At the tip of a nylon finger a 0.5 mm coated steel wire rope must be stopped so that it can pull the finger closed. The stop lies in a round pocket 2.7 mm across and about 13 mm deep. Its flat floor has a 1.4 mm hole in the middle, through which the rope leaves. The rope pulls with 18 N in use and 30 N if the controller fails. The stop is fixed to the rope at the bench with hand tools, and later pushed out of the pocket together with the worn rope, so each rope change uses a new one. Count on 20 a year for new fingers.

The stop has to grip the rope for good and rest on nylon without denting it. I turn a plain sleeve from aluminium 6061-T4, which is soft enough to be swaged on the rope.

It is 2.5 mm across, so it slides in the 2.7 mm pocket, and 4 mm long. Past the flared mouth 3.8 mm of bore are left to grip, which at 30 N carry 30/(π × 0.5 × 3.8) = 5 MPa along the rope. The ring that bears on the floor lies between the 1.4 mm hole and the chamfer, about 2.3 mm², so the nylon sees 13 MPa in that fault.

The bore is 0.7 mm, which a coated rope enters easily before swaging. It opens to 1.1 mm where the rope leaves, so no sharp edge works on the strands. Both outer edges have a 0.15 mm chamfer.

CAD program (OpenSCAD, mm):

```openscad
// Tendon anchor.

$fn = 96;

anchor_d = 2.5;
anchor_len = 4;
wire_hole_d = 0.7;
wire_mouth_d = 1.1;
lead_in = 0.3;

chamfer = lead_in / 2;
mouth_depth = (wire_mouth_d - wire_hole_d) / 2;  // 90 degree countersink

// A round piece along x, from the corners (x, diameter) of its half section.
module round_piece(corners) {
    rotate([0, 90, 0])
        rotate_extrude()
            polygon([for (c = corners) [c[1] / 2, c[0]]]);
}

round_piece([
    [-anchor_len, wire_hole_d],
    [-anchor_len, anchor_d - 2 * chamfer],
    [-anchor_len + chamfer, anchor_d],
    [-chamfer, anchor_d],
    [0, anchor_d - 2 * chamfer],
    [0, wire_mouth_d],
    [-mouth_depth, wire_hole_d]
]);
```
